A robot charges through two brass contacts in its rear panel. This part sits behind the panel, under the contacts' nuts, and keeps the two poles apart.

- Panel: polycarbonate, 3 mm thick, with a flat back of 88 × 46 mm around the contacts.
- Contacts: M6 studs, 42 mm apart, reaching 15 mm behind the panel. On each come a 3.2 mm nut, a 1 mm cable ring and a second 3.2 mm nut, 10 mm across flats.
- Up to 59 V and 25 A. A worn contact may get hot.
- A cable ring that works loose and swings round must not reach the other pole.
- Yearly need: 3,000.

Polycarbonate creeps under a nut, and more so when warm. I put a stiff plate between them, 70 by 28 mm and 3 mm thick, which spreads both nuts' clamping over the panel's flat back. Glass-filled nylon of V0 grade holds its shape near a hot contact and doesn't feed a flame.

Between the poles stands a rib, 2.5 mm thick and 26 mm wide. The studs end 12 mm behind the plate and the rib is 15 mm high, so it overtops them by 3 mm and a loose ring meets it before the other stud.

The plate, nuts and ring take 3 + 3.2 + 1 + 3.2 = 10.4 mm of the 15 mm stud. Holes of 6.2 mm fit the studs closely and keep the rib midway. The rib tapers by 1° a side, so the part leaves a simple two-part mould.

The part in CadQuery (millimetres):

```python
"""Charge block."""

import cadquery as cq

CONTACT_X = 21
SIGNS = (1, -1)

base = (
    cq.Workplane("XY")
    .box(70, 28, 3, centered=(True, True, False))
    .edges("|Z")
    .fillet(4)
    .faces(">Z")
    .workplane(origin=(0, 0, 3))
    .pushPoints([(s * CONTACT_X, 0) for s in SIGNS])
    .hole(6.2)
)

fin = (
    cq.Workplane("XY", origin=(0, 0, 3))
    .placeSketch(cq.Sketch().rect(2.5, 26).vertices().fillet(1))
    .extrude(15, taper=1)
)

result = base.union(fin)
```
